At its dock, a battery vehicle takes 30 A at 48 V through two bare contacts in its rear, one for each pole, and this is one of them. A sprung dock contact presses on its front face and rubs a little each time; the other pole's centre lies 48 mm above or below, and the opening round both is 72 mm wide. The back lies on an insulating board, where two M5 countersunk screws, 37 mm apart on the level and with heads 10.4 mm across, hold it; round one of them a copper sleeve, 8.8 mm outside, takes the current away. Each vehicle has two, so 400 are made a year, for dusty indoor use.

Current and wear decide here. Copper carries 30 A without warming noticeably, and a nickel coat keeps the rubbed face from tarnishing.

The plate is 55 × 22 mm. The width gives the dock some sideways error and still leaves 8.5 mm to the opening at each side. The height leaves 26 mm between the two poles, too far for a dropped washer or screw to bridge easily.

I mill it from 4.76 mm copper. The screw heads must not stand above the face, or the dock's contact would catch on them. They sink about 2.5 mm, which leaves 2.3 mm of copper under each to be clamped against the board and the sleeve.

Both holes are alike, so the plate fits either pole, and either end may lie on the sleeve. The corners are rounded to 3 mm.

CAD program (CadQuery, mm):

```python
"""Charging plate."""

import cadquery as cq

T_TRAY = 4.76
CLEARANCE = {3: 3.4, 4: 4.5, 5: 5.5, 6: 6.6, 8: 9, 10: 11}  # ISO 273 medium
CONTACT_W = 55
CONTACT_H = 22
CONTACT_SCREWS = 37
CONTACT_HEAD = 10.4
SIDES = (1, -1)

result = (
    cq.Workplane("XY")
    .rect(CONTACT_W, CONTACT_H)
    .extrude(T_TRAY)
    .edges("|Z")
    .fillet(3)
    .faces(">Z")
    .workplane(origin=(0, 0, T_TRAY))
    .pushPoints([(side * CONTACT_SCREWS / 2, 0) for side in SIDES])
    .cskHole(CLEARANCE[5], CONTACT_HEAD, 90)
)
```
